A small brushed motor drives a toy's propeller through one pair of spur gears. This is the gear on the motor.

Measured from the motor's front face along its shaft:
- shaft: plain, 1 mm in diameter, 5 mm long;
- motor housing: ends at 0.9 mm, with a 4.2 mm hole that this gear must pass, as the motor is fitted and removed with the gear on it;
- mating wheel: acetal, 45 teeth, module 0.3, 20 degrees, profile shift -0.3, teeth between 2 and 4 mm, axis 8.1 mm away.

The reduction is 5 to 1. Torque is up to 1.2 mN m, speed up to 35,000 rpm. It should run quietly without grease. Quantity: 400,000 a year, at a toy's price.

Five to one on 45 teeth gives nine, and a wheel shifted by -0.3 at the standard centre distance asks for +0.3 here. That suits so small a gear: the shift puts the root circle at 2.07 mm and leaves 0.56 mm of wall round the bore, where an unshifted one would have 0.47 mm.

Nylon runs dry against acetal, and injection moulding suits the number and the price. The tip circle is 3.5 mm, so the gear passes the 4.2 mm hole.

It is 3.5 mm long, from 1.5 mm off the motor's face to the end of the shaft. That covers the wheel's 2 mm of teeth with 0.5 mm to spare above and 1 mm below, and gives the bore more length to grip. The press fit is the only drive: 0.95 ±0.03 mm on a 1 mm shaft, so at least 0.02 mm of grip. The teeth are thinned by 0.03 mm as this gear's share of the backlash.

The part in CadQuery (millimetres):

```python
"""Pinion. z = 0 is at the end of the motor's shaft, 5 mm from the motor's front face; +z points toward the motor."""

import math
import cadquery as cq

MODULE = 0.3
PINION_TEETH = 9
SHIFT = 0.3
BACKLASH = 0.09
DEDENDUM = 1.35
MOTOR_SHAFT_D = 1
PINION_GRIP = 0.05
PINION_W = 3.5


def polar(r, degrees):
    return r * math.cos(math.radians(degrees)), r * math.sin(math.radians(degrees))


def gear_outline(teeth, shift, thinning):
    """Involute teeth of 20 degrees, the first on +x."""
    pitch, angle = MODULE * teeth / 2, math.radians(20)
    base, root, tip = pitch * math.cos(angle), pitch - MODULE * (DEDENDUM - shift), pitch + MODULE * (1 + shift)
    thick = MODULE * (math.pi / 2 + 2 * shift * math.tan(angle)) - thinning
    involute = lambda a: math.tan(a) - a
    half = lambda r: math.degrees(thick / (2 * pitch) + involute(angle) - involute(math.acos(min(base / r, 1))))
    middle = base + (tip - base) * 0.4
    wheel = cq.Workplane("XY").moveTo(*polar(root, -half(root)))
    for k in range(teeth):
        at = 360 * k / teeth
        if k > 0:
            wheel = wheel.lineTo(*polar(root, at - half(root)))
        wheel = (
            wheel.lineTo(*polar(base, at - half(base)))
            .threePointArc(polar(middle, at - half(middle)), polar(tip, at - half(tip)))
            .lineTo(*polar(tip, at + half(tip)))
            .threePointArc(polar(middle, at + half(middle)), polar(base, at + half(base)))
            .lineTo(*polar(root, at + half(root)))
        )
    return wheel.close()


def make_pinion():
    return (
        gear_outline(PINION_TEETH, SHIFT, BACKLASH / 3)
        .extrude(PINION_W)
        .faces("<Z")
        .workplane(origin=(0, 0, 0))
        .hole(MOTOR_SHAFT_D - PINION_GRIP)
    )


result = make_pinion()
```
